- Keeps rain and spray (IP44) out of a robot's body where its flat 6 mm deck plate sits on four rails. The deck comes off for service.
- The rails form a level rectangle, 534 x 420 mm outside. Each is 20 mm wide, with an open slot 6.2 mm wide along the middle of its top.
- Datum: centre of the rectangle. M5 screws pass at x = -185, 10 and 205 on y = ±200, and at x = ±257 on y = ±120.
- Round each screw a metal spacer, 12 mm across and 2 mm high, sets the gap between rail and deck.
- The gasket is glued to the deck's underside and comes off with it.
- The rails meet in butt joints at the corners.
- -10 to 40 °C outdoors; 250 a year.

Four strips would leave a joint at each corner, just where the rails have theirs. So this is one closed frame, 534 x 420 mm outside and 494 x 380 mm inside. The 20 mm band covers the full rail and seals on the lands either side of the open slot.

The gap is fixed at 2 mm by the spacers. I take 3 mm closed-cell EPDM foam, which is then squeezed to two thirds: enough to follow a coated plate and sawn rails, while the screws clamp on metal and not on foam. Open-cell foam, squeezed so little, would soak up rain and let it through.

The ten holes are 11.6 mm for 12 mm spacers, so the foam grips them and they stay put while the deck is lowered. About 4 mm of foam is left on each side of a hole.

A steel-rule die cuts outline and holes in one stroke. It is cheap enough for 250 a year, and asks only for small corner radii, here 2 mm outside and 4 mm inside.

CAD program (build123d, mm):

```python
"""Deck gasket. One closed frame on the two top rails and the two end rails."""

from build123d import *

TUB_Y = 210
GASKET_T = 3
STOP_HOLE = 11.6
RAIL = 20
RAIL_X = 267
RAIL_Y = TUB_Y - RAIL / 2
END_RAIL_X = RAIL_X - RAIL / 2
DECK_SCREWS = [(x, s * RAIL_Y) for s in (-1, 1) for x in (-185, 10, 205)]
END_RAIL_SCREWS = {end: [(end * END_RAIL_X, y) for y in (-120, 120)] for end in (1, -1)}
GASKET_SCREWS = DECK_SCREWS + END_RAIL_SCREWS[1] + END_RAIL_SCREWS[-1]

with BuildPart() as gasket:
    with BuildSketch():
        RectangleRounded(2 * RAIL_X, 2 * TUB_Y, 2)
        RectangleRounded(2 * (RAIL_X - RAIL), 2 * (TUB_Y - RAIL), 4, mode=Mode.SUBTRACT)
        with Locations(*GASKET_SCREWS):
            Circle(STOP_HOLE / 2, mode=Mode.SUBTRACT)
    extrude(amount=GASKET_T)

result = gasket.part
```
